The hinged half of the tether connector at a crawler's tail. Datum: hinge axis; z runs back along the tail, y up.

- Bracket: ears 43.6 mm apart, 8 mm cross pin, rear face of its flange 22.5 ahead of the hinge. The tail rests 5° below level on that face and rises to at least 85°. The pin must not turn or creep.
- Fixed contacts: 18 mm insert, z 16 to 24, clocked by a 2 mm rib at +x; solder joints and resin need a 15 mm room from z = 6.
- Tether plug: 18 mm nose to z = 30, then 21 mm to z = 41, with a 3 mm key at +x. An M30 × 1.5 nut draws it home over z 34 to 41. The plug's O-ring, 1.5 mm cord at z = 26.8, seals in the 18 mm bore.
- A 5 mm lead leaves low on the right at z = 10, through an M10 × 1 gland screw with sealing insert.
- Pull 1,000 N. Sewage. 150 a year.

Pull is not the hard part: at the bored thread 1,000 N makes less than 4 MPa. Corrosion and repeated plugging decide for 316 stainless, and bores and thread on one axis decide for turning. The nut is 316 too, and dry threads of that pair gall: coat them with anti-seize paste before each plugging.

The bar is 48 mm in diameter, milled to 43 mm across, so it swings between the ears with 0.3 mm a side. Its back is rounded to 21.5 mm about the hinge and clears the flange's face by 1 mm. Below, a sloping heel meets that face and stops the tail at 5° down.

The bores step down from the mouth: 21, 18, then 15 mm. The wire room stops at z = 6 and the pin hole begins at z = 4, so 2 mm of steel keeps water from the pin out of the contacts. A set screw from below locks the pin.

Two M3 holes at z = 8 and 14 let resin in at one and show it at the other. The gland bore ends in a cone that squeezes the insert on to the lead.

The model, in build123d:

```python
"""Knuckle. Axes as in the brief, so the names of directions mislead: UP (+z) is back along the tail, AHEAD (+y) is up and BACK (-y) is down."""

from math import cos, radians, sin
from build123d import *

UP = (0, 0, 1)
RIGHT = (1, 0, 0)
AHEAD = (0, 1, 0)
BACK = (0, -1, 0)
UNDER = (Align.CENTER, Align.CENTER, Align.MAX)
TAP_DRILL = {2: 1.6, 2.5: 2.05, 3: 2.5, 4: 3.3, 5: 4.2, 6: 5, 8: 6.8}
LEAD_IN = 0.4
SLIP = 0.03
GLAND_THREAD = 10
TAIL_DROOP = 5
TAIL_STANDOFF = 22.5
TAIL_PIN = 8
TAIL_PIN_SCREW = (5, 16)  # set screw from below
KNUCKLE_D, KNUCKLE_FLATS, KNUCKLE_TO, KNUCKLE_END = 48, 43, 22, 41
TAIL_THREAD = 30
SOCKET_D = 18
SOCKET_AT = 16
MOUTH_D = 21
MOUTH_AT = 30
PLUG_KEY = (3, 31.5, 8)
WIRE_ROOM_D, WIRE_ROOM_AT = 15, 6
CUP_L = 3
RIB_W = 2
SOCKET_RIB_R = 8.4
RIB_PLAY = 0.1
KNUCKLE_FILLS = (8, 14)
FILL_SCREW = (3, 4)
LEAD_D, LEAD_AT, LEAD_WAY = 5, 10, (0.7071, -0.7071, 0)
STUFFING_AT = 12
STUFFING_CONE = 1.1
STUFFING_THREAD = 8.5


def facing(point, way, x=None):
    """The plane at a point whose normal is way."""
    return Plane(point, x_dir=x or (AHEAD if abs(Vector(way).X) > 0.99 else UP if abs(Vector(way).X) > 0.01 else RIGHT), z_dir=way)


def at(point, way=UP, x=None):
    return facing(point, way, x).location


def holes(points, way, d, depth, lead=0):
    """Holes sunk into the face that looks along way."""
    with Locations(*[at(p, way) for p in points]):
        Cylinder(d / 2, depth, align=UNDER, mode=Mode.SUBTRACT)
        if lead:
            Cone(d / 2, d / 2 + lead, lead, align=UNDER, mode=Mode.SUBTRACT)


def turned(start, outside, inside=(), lead=LEAD_IN):
    """Half the section of a turned piece about z. Steps are (diameter, up to z), or (diameter, up to z, diameter there) for a cone; outer corners get a lead-in."""
    def chain(steps):
        points, z = [], start
        for d, to, *cone in steps:
            points += [p for p in (Vector(d / 2, z), Vector((cone or [d])[0] / 2, to)) if not points or p != points[-1]]
            z = to
        return points

    ring = chain(outside) + chain(inside or [(0, outside[-1][1])])[::-1]
    corners = []
    for before, corner, after in zip(ring[-1:] + ring, ring, ring[1:] + ring[:1]):
        into, out = corner - before, after - corner
        square = into.normalized().cross(out.normalized()).Z > 0.9
        if lead and square and corner.X and min(into.length, out.length) > 2.2 * lead:
            corners += [corner - into.normalized() * lead, corner + out.normalized() * lead]
        else:
            corners.append(corner)
    with BuildSketch(Plane.XZ) as section:
        Polygon(*[(p.X, p.Y) for p in corners], align=None)
    return section.sketch


def keyway_reach(bore, width):
    return round(bore / 2 + 0.4 * width + 0.3, 1)


def keyway(bore, width, start, length):
    with Locations((0, 0, start)):
        Box(keyway_reach(bore, width), width, length, align=(Align.MIN, Align.CENTER, Align.MIN), mode=Mode.SUBTRACT)


def on_lead(radius):
    """A point on the axis of the tail lead's gland."""
    return Vector(LEAD_WAY).normalized() * radius + Vector(0, 0, LEAD_AT)


def rib_slot(reach, start, end):
    with Locations((0, 0, start)):
        Box(reach + RIB_PLAY, RIB_W + RIB_PLAY, end - start, align=(Align.MIN, Align.CENTER, Align.MIN), mode=Mode.SUBTRACT)


with BuildPart() as knuckle:
    flat = KNUCKLE_FLATS / 2
    revolve(turned(-TAIL_STANDOFF - 2, [(KNUCKLE_D, KNUCKLE_TO), (TAIL_THREAD - 2.2, KNUCKLE_TO + 3), (TAIL_THREAD, KNUCKLE_END - 1), (TAIL_THREAD, KNUCKLE_END, TAIL_THREAD - 2)], lead=0), Axis.Z)
    with BuildSketch(Plane.YZ):  # side view: a round back, and a heel that rests on the flange
        Circle(flat)
        Rectangle(KNUCKLE_FLATS, KNUCKLE_END + 1, align=(Align.CENTER, Align.MIN))
        heel = lambda y: (y, -(TAIL_STANDOFF + y * sin(radians(TAIL_DROOP))) / cos(radians(TAIL_DROOP)))
        Polygon((-flat, 0), heel(-flat), heel(-4), (0, -flat), (0, 0), align=None)
    extrude(amount=flat, both=True, mode=Mode.INTERSECT)
    holes([(flat, 0, 0)], RIGHT, TAIL_PIN + SLIP, KNUCKLE_FLATS)
    holes([(0, -flat, 0)], BACK, TAIL_PIN_SCREW[0], flat)
    holes([(0, 0, KNUCKLE_END)], UP, MOUTH_D, KNUCKLE_END - MOUTH_AT + 0.3, 0.5)
    holes([(0, 0, MOUTH_AT - 0.3)], UP, SOCKET_D, MOUTH_AT - 0.3 - SOCKET_AT, 0.8)
    keyway(MOUTH_D, PLUG_KEY[0] + 0.1, MOUTH_AT, KNUCKLE_END - MOUTH_AT)
    holes([(0, 0, KNUCKLE_END)], UP, WIRE_ROOM_D, KNUCKLE_END - WIRE_ROOM_AT)
    rib_slot(SOCKET_RIB_R, SOCKET_AT - CUP_L - 1, SOCKET_AT)
    fills = [(0, -flat, z) for z in KNUCKLE_FILLS]
    holes(fills, BACK, TAP_DRILL[FILL_SCREW[0]], flat)
    holes(fills, BACK, FILL_SCREW[0], FILL_SCREW[1] + 1.5)
    mouth, core = [on_lead(KNUCKLE_D / 2)], GLAND_THREAD - 1
    holes(mouth, LEAD_WAY, LEAD_D + 0.2, KNUCKLE_D / 2)
    holes(mouth, LEAD_WAY, core, KNUCKLE_D / 2 - STUFFING_AT)
    holes(mouth, LEAD_WAY, GLAND_THREAD, STUFFING_THREAD)
    with Locations(at(on_lead(STUFFING_AT), LEAD_WAY)):
        Cone(LEAD_D / 2 + 0.1, core / 2, STUFFING_CONE, align=UNDER, mode=Mode.SUBTRACT)

result = knuckle.part
```
